The filler lid of a 20 litre chemical tank needs its seal. The lid turns a quarter turn by hand, dozens of times a day, and the seal must stay in it when it is off.

Measure down from the lid's flat ceiling. A round collar of 86.2 mm outside diameter hangs 5 mm from it, and the lid's skirt is 104.6 mm inside. With the lid home, the tank's rim stands 1.7 mm below the ceiling. No stop holds the lid there, and its thread closes the gap by 8 mm a turn. The rim is flat, 92 mm inside and 98 mm outside.

The seal sees herbicides, liquid fertiliser, sun and the slosh of a flying aircraft, but no pump pressure. One per aircraft, 20,000 a year.

A flat ring is enough, since lid and rim are both flat. From 2 mm sheet it is pressed to 1.7 mm, 15%, with the lid home. As the lid has no stop, the hand sets the squeeze: 10 degrees too far add 0.22 mm and make it 26%.

Common solid rubber is too stiff for this. At 60 Shore A, with a modulus of about 3.6 MPa, 15% on the rim's 895 mm² takes at least 480 N. With a friction of 0.5 that is 11 N m to slide the seal round, before the thread's own friction: too much for a hand, dozens of times a day. So the sheet is closed-cell EPDM sponge, ASTM D1056 grade 2A4, which takes 0.09 to 0.12 MPa at 25% squeeze. Even at 25% that is at most 107 N and 2.6 N m.

It measures 84.5 mm inside, so it is stretched by 2% over the 86.2 mm collar and stays in the lid without glue. Sponge grips more lightly than solid rubber, though the ring weighs only about a gram; whether it also stays when a sticky rim holds it must be tried. A worn one can be pulled off and replaced. The outside is 97.5 mm as cut and grows a little with the stretch, so it covers the whole rim and stays well clear of the skirt.

EPDM stands up to sun, water and most water-based crop chemicals. Die cutting from sheet needs only a simple knife, and a flat ring has no feature that would call for a mould.

The model, in OpenSCAD:

```openscad
// Cap gasket, as cut. z points up: the tank's rim bears on z = 0, and the lid's ceiling on the top face at z = 2.

$fn = 180;

eps = 0.01;

FILLER_D = 98;

GASKET_T = 2; // sheet of closed-cell EPDM sponge, ASTM D1056 2A4: solid rubber is too stiff for a lid turned by hand
GASKET = [FILLER_D - 13.5, FILLER_D - 0.5];

module sleeve(inside, outside, length) {
    difference() {
        cylinder(d = outside, h = length);
        if (inside > 0)
            translate([0, 0, -eps])
                cylinder(d = inside, h = length + 2 * eps);
    }
}

sleeve(GASKET[0], GASKET[1], GASKET_T);
```
